This cover closes one side of a robot's turning shoulder against dust and splashes; 400 are needed a year. Take the vertical turning axis as x = y = 0 and the floor as z = 0, in mm. The shoulder's flat seat lies at y = 86. It follows a round skirt of radius 121 at the bottom and ends in a radius of about 82 round the arm's axis at x 50, z 392. Two studs with M4 screws pull the cover in at (x, z) = (-33, 381) and (-70, 266), and an M5 tie rod at (72, 266) ends at y = 96.5. A gearbox 142 across, centred on the arm's axis, reaches y = 95. Below, the fixed base ends at z = 198, and a fixed post sweeps a circle of radius 104.5 up to z = 218. Nothing may pass y = 135.

The cover carries no working load; it must seal, clear the gearbox and continue the shoulder's shape. A domed shell of this size at 400 a year suits sand casting in A356, with draft away from the seat. The wall is 4 mm round the room, but the shelf is 8 to 9 mm thick and the skirt below it 13 mm, so the foundry must feed the casting there.

Three lands, 14 mm across and milled at y = 86, take the pull of the studs and the rod. The rim is milled 0.9 mm further back, so a 1.5 mm foam gasket is squeezed by a fixed amount while metal meets metal. The stud threads are M4, 6.2 mm deep. The tie rod's nut sits in a 14 mm bore with its floor at y = 91, which leaves 5 mm of metal under it and keeps the rod's end below the surface. The rod's 5.5 mm hole leads from this bore into the closed room, and a bare nut would let splashes through it. So the nut is set in sealing compound, on its thread and under its face, and gets fresh compound each time it has been loosened.

A shelf closes the room above the skirt. Under it the cover is hollowed to a radius of 108, which clears the fixed post by 3.5 mm. A level underside of the shelf would have no draft, and would drag as the core box is drawn. So it falls by 1.2 degrees away from the seat, from z = 222 by 0.4 mm over the 21 mm to the back of the hollow; that still leaves 3.6 mm over the post. The bottom edge starts at z = 200, 2 mm above the base.

The model, in build123d:

```python
"""Drive cheek cover."""

import math
from bisect import bisect
from functools import cache
from itertools import accumulate
from typing import NamedTuple
from build123d import *

J2_FORWARD, J2_HEIGHT = 50, 392
X, Y, Z = Vector(1, 0, 0), Vector(0, 1, 0), Vector(0, 0, 1)  # +y is the drive side, -y the cable side
DRAFT = math.tan(math.radians(1.2))  # along y, from the seat outward
STOCK, PRINT = 2, 12  # on faces that are machined, and of a cover's core
COVER_WALL = 4
SEAM = 0.9


def polar(centre, r, angle):
    return centre[0] + r * math.cos(math.radians(angle)), centre[1] + r * math.sin(math.radians(angle))


def even(rows, count, sizes):
    """Rows at even steps, on curves through the given ones that never overshoot; the first `sizes` columns are lengths."""
    steps = [math.hypot(b[0] - a[0], max(abs(v - u) for u, v in zip(a[1:sizes], b[1:sizes]))) for a, b in zip(rows, rows[1:])]
    rates = [[(v - u) / h for u, v in zip(a, b)] for a, b, h in zip(rows, rows[1:], steps)]
    slopes = [rates[0], *([2 * p * q / (p + q) if p * q > 0 else 0 for p, q in zip(a, b)] for a, b in zip(rates, rates[1:])), rates[-1]]
    run, out = [0, *accumulate(steps)], []
    for s in (run[-1] * i / (count - 1) for i in range(count)):
        k = min(bisect(run, s), len(steps)) - 1
        t, h = (s - run[k]) / steps[k], steps[k]
        out.append([(1 + 2 * t) * (1 - t) ** 2 * a + t * (1 - t) ** 2 * h * p + t * t * (3 - 2 * t) * b + t * t * (t - 1) * h * q for a, b, p, q in zip(rows[k], rows[k + 1], slopes[k], slopes[k + 1])])
    return out


def curve(point, count):
    """A spline through `count` even steps of point(t), t from 0 to 1."""
    fine = [point(k / 200) for k in range(201)]
    run = [0, *accumulate((b - a).length for a, b in zip(fine, fine[1:]))]
    spots = [(bisect(run, s := run[-1] * k / count) - 1, s) for k in range(1, count)]
    points = [fine[0], *(fine[i] + (fine[i + 1] - fine[i]) * ((s - run[i]) / (run[i + 1] - run[i])) for i, s in spots), fine[-1]]
    ways = [(b - a).normalized() * (run[-1] / count) for a, b in (fine[:2], fine[-2:])]
    return Edge.make_spline(points, ways, parameters=list(range(count + 1)), scale=False)


def full(angle, n):
    """A point of the unit superellipse: n = 2 is a circle, 6 nearly a square."""
    return [math.copysign(abs(v) ** (2 / n), v) if abs(v) > 1e-9 else 0 for v in (math.cos(angle), math.sin(angle))]


def block(x0, x1, y0, y1, z0, z1):
    return Solid.make_box(abs(x1 - x0), abs(y1 - y0), abs(z1 - z0), Plane((min(x0, x1), min(y0, y1), min(z0, z1))))


def rod(start, way, d, length):
    return Solid.make_cylinder(d / 2, length, Plane(start, z_dir=way))


def cone(start, way, d0, d1, length):
    return Solid.make_cone(d0 / 2, d1 / 2, length, Plane(start, z_dir=way))


def wedge(points, y0, y1):
    """A prism across y on (x, z) corners, which runs from the parting at y0 to y1 with draft."""
    face = Face(Wire.make_polygon([(x, y0, z) for x, z in points]))
    way = Y * (y1 - y0)
    return Solid.extrude_taper(face if face.normal_at().dot(way) > 0 else -face, way, math.degrees(math.atan(DRAFT)))


def corners(x0, x1, z0, z1):
    return [(x0, z0), (x1, z0), (x1, z1), (x0, z1)]


def turned(profile, at=Plane.XY):
    """A solid of revolution about the plane's z from (radius, height) corners."""
    return at * Solid.revolve(Face(Wire.make_polygon([(r, 0, z) for r, z in profile])), 360, Axis.Z)


def other_side(shape):
    return shape.mirror(Plane.XZ)


PITCH = {3: 0.5, 4: 0.7, 5: 0.8, 6: 1, 8: 1.25, 10: 1.5}
CLEAR = {3: 3.4, 4: 4.5, 5: 5.5, 6: 6.6}
FINE = 0.75  # pitch of a fine M8 thread, which this cover does not have
LEAD = 0.5  # lead-in chamfer
POINT = math.tan(math.radians(20))


class Seat(NamedTuple):
    """A round, flat-bottomed bore: `axis` points out of its mouth."""
    name: str
    at: Vector
    axis: Vector
    d: float
    depth: float
    lead: float = LEAD
    over: float = 0
    fit: bool = True

    def solids(self):
        r, c = self.d / 2, self.lead
        mouth = [(r, -c), (r + c + 0.2, 0.2)] if c else [(r, self.over + 0.01)]
        return [turned([(0, -self.depth), (r, -self.depth), *mouth, (0, mouth[-1][1])], Plane(self.at, z_dir=self.axis))]


class Holes(NamedTuple):
    """Drilled, tapped or reamed holes, of full size to `depth`."""
    name: str
    at: list
    axis: Vector
    d: float
    depth: float
    kind: str = "drilled"
    through: bool = True
    over: float = 0
    fine: bool = False
    point: float = POINT

    @property
    def pitch(self):
        return FINE if self.fine else PITCH[self.d]

    @property
    def drill(self):
        return round(self.d - 0.2, 1) if self.kind == "reamed" else round(self.d - (self.pitch if self.kind == "tapped" else 0), 2)

    @property
    def drilled_to(self):
        return self.depth + (0 if self.through or self.kind == "drilled" else 2.5 * self.pitch if self.kind == "tapped" else 1)

    def solids(self):
        r, pilot, end = self.d / 2, self.drill / 2, self.drilled_to
        bottom = [(0, -end)] if self.through else [(0, -end - pilot * self.point), *([(pilot, -end), (pilot, -self.depth)] if pilot < r else [])]
        hole = turned([*bottom, (r, -self.depth), (r, self.over + 0.01), (0, self.over + 0.01)])
        return [Plane(p, z_dir=self.axis) * hole for p in self.at]


class Pocket(NamedTuple):
    """A milled floor: `face` lies on it, and all over it is cleared to `height`."""
    name: str
    face: Face
    axis: Vector
    height: float

    def solids(self):
        return [Solid.extrude(self.face, self.axis * self.height)]


def tapped(name, at, axis, size, depth, through=False, **more):
    return Holes(name, at, axis, size, depth, "tapped", through, **more)


def flat(name, plane, u0, u1, v0, v1, height):
    """A face that is milled right over."""
    return Pocket(name, plane * Face(Wire.make_polygon(corners(u0, u1, v0, v1))), plane.z_dir, height)


def cover_seat(plane, box, lands):
    """A cover is drawn down on its round lands (centre, diameter); its rim stands back by the seam, for the gasket."""
    rim = Face(Wire.make_polygon(corners(*box)), [Wire.make_circle(d / 2, Plane(plane.to_local_coords(p))) for p, d in lands])
    return [flat("lands", plane, *box, 8), Pocket("rim", plane.offset(-SEAM) * rim, plane.z_dir, SEAM + 1)]


def cut(*shapes):
    add(list(shapes), mode=Mode.SUBTRACT, clean=False)


def machine(features):
    """Cuts seats, pockets and holes from the part that is being built."""
    for feature in features:
        if not isinstance(feature, Holes):
            cut(*feature.solids())
    if holes := [solid for feature in features if isinstance(feature, Holes) for solid in feature.solids()]:
        cut(*holes)


def solid_of(skin, core, features):
    """A casting: its outside, less its core, machined."""
    with BuildPart() as part:
        add(skin)
        cut(core)
        machine(features)
    return part.part


def mirror_of(piece):
    with BuildPart() as part:
        add(piece)
        mirror(about=Plane.XZ, mode=Mode.REPLACE)
    return part.part


SKIRT_BOTTOM = 200
CHEEK_R = 82
CHEEK_SEAM = 86
CHEEK_ROWS = [(194, -121, 121, 88.5, 121, 38.5, 38.5, 2), (235, -121, 119, 88.5, 121, 38.5, 37, 2), (270, -114, 113, 89, 120.5, 32, 26, 2.1),
              (305, -94, 109, 90, 119.5, 17, 10, 2.4), (340, -71, 119, 93, 118, 7, 4, 3), (368, -55, 129.5, 96, 117, 3, 2.4, 3.6)]
CHEEK_TOP = [(0, 92, 97, 116, 4.2), (18, 84, 97, 114, 4.6), (36, 82, 96, 111, 4.4), (54, 82, 94.5, 106, 3.6), (70, 82, 93, 99, 2.8), (81, 82, 92.2, 94, 2.2), (88, 82, 92, 92.3, 2)]
UNDER_R = 108
UNDER_TOP = 220
SHELF = 232
STUDS = [(-33, 381), (-70, 266)]
TIE = (72, 266)
TIE_SIZE = 5
TIE_THREAD = 7.5
TIE_NUT = 91  # the nut is set in sealing compound, on its thread and under its face: the rod's hole leads into the room
CHEEK_LANDS, CHEEK_LAND_D = [*((x - 3, z) for x, z in STUDS), TIE], 14


@cache
def cheeks(wall=0):
    """The shoulder with both its covers, before the fork is cut."""
    edge, rows = math.radians(47), [(z, rear + wall * (1 + (z > 280) / 5), front - wall, crease - 0.6 * wall, crown - wall, *rest, 0) for z, rear, front, crease, crown, *rest in CHEEK_ROWS]
    for angle, back, crease, crown, n in CHEEK_TOP:
        c, s = polar((0, 0), 1, angle)
        rows.append((J2_HEIGHT + (CHEEK_R - wall) * s, J2_FORWARD - (back - wall) * c, J2_FORWARD + (CHEEK_R - wall) * c, crease - 0.6 * wall, crown - wall * (1 - 0.4 * s ** 4), 2.4 * c, 2.4 * c, n, 2.4 * s))

    def section(z, rear, front, crease, crown, rear_fall, front_fall, n, drop):
        def band(x, fall):
            return curve(lambda t: Vector(x + fall * (1 - math.cos(a := edge * (2 * t - 1))) / (1 - math.cos(edge)), crease * (s := math.sin(a) / math.sin(edge)), z - drop * s * s), 8)

        def crowned(t):
            (c0, s0), (c, s), a, b = full(edge, n), full(edge + (math.pi - 2 * edge) * t, n), rear + rear_fall, front - front_fall
            return Vector((a + b) / 2 + (b - a) / 2 * c / c0, crease + (crown - crease) * (s - s0) / (1 - s0), z - drop)
        return Wire([band(front, -front_fall), cheek := curve(crowned, 14), band(rear, rear_fall), other_side(cheek)])
    rows = even(rows, 26, 3)
    rows[-1] = [rows[-1][0] - 1.9, *rows[-1][1:-1], 0]
    return Solid.make_loft([section(*row) for row in rows])


@cache
def cheek_cover_skin():
    start = CHEEK_SEAM - STOCK
    return cheeks() & wedge(corners(-200, 200, SKIRT_BOTTOM, 500), start, start + 45)


@cache
def cheek_cover_core():
    """The room over its shelf, and the hollow under it; the shelf has draft on both faces."""
    start = CHEEK_SEAM - STOCK - PRINT
    room = (cheeks(COVER_WALL) & wedge(corners(-200, 200, SHELF - 2.3, 500), start, start + 60)) - [cone((x, start + PRINT, z), Y, 21, 24, 45) for x, z in CHEEK_LANDS]
    return room + (rod((0, 0, 188), Z, 2 * UNDER_R, UNDER_TOP - 180) & wedge(corners(-200, 200, 0, UNDER_TOP + 2.2), start + 6, 200)) + block(-30, 30, start, start + 8, 205, 245)


def cheek_cover_features(way):
    """As they lie on the drive side."""
    land = Vector(TIE[0], CHEEK_SEAM, TIE[1])
    tie = ([Holes("tie rod", [land], -Y, CLEAR[TIE_SIZE], TIE_NUT - CHEEK_SEAM), Seat("tie nut", land + Y * (TIE_NUT - CHEEK_SEAM + 15), Y, 14, 15, 0, fit=False)] if way > 0
           else [tapped("tie rod", [land], -Y, TIE_SIZE, TIE_THREAD)])
    return [*cover_seat(Plane((0, CHEEK_SEAM, J2_HEIGHT), x_dir=X, z_dir=-Y), (-150, 150, -210, 110), [(Vector(x, CHEEK_SEAM, z), CHEEK_LAND_D) for x, z in CHEEK_LANDS]),
            tapped("studs", [Vector(x, CHEEK_SEAM, z) for x, z in STUDS], -Y, 4, 6.2), *tie]


@cache
def make_cheek_cover(way):
    cover = solid_of(cheek_cover_skin(), cheek_cover_core(), cheek_cover_features(way))
    return cover if way > 0 else mirror_of(cover)


result = make_cheek_cover(1)
```
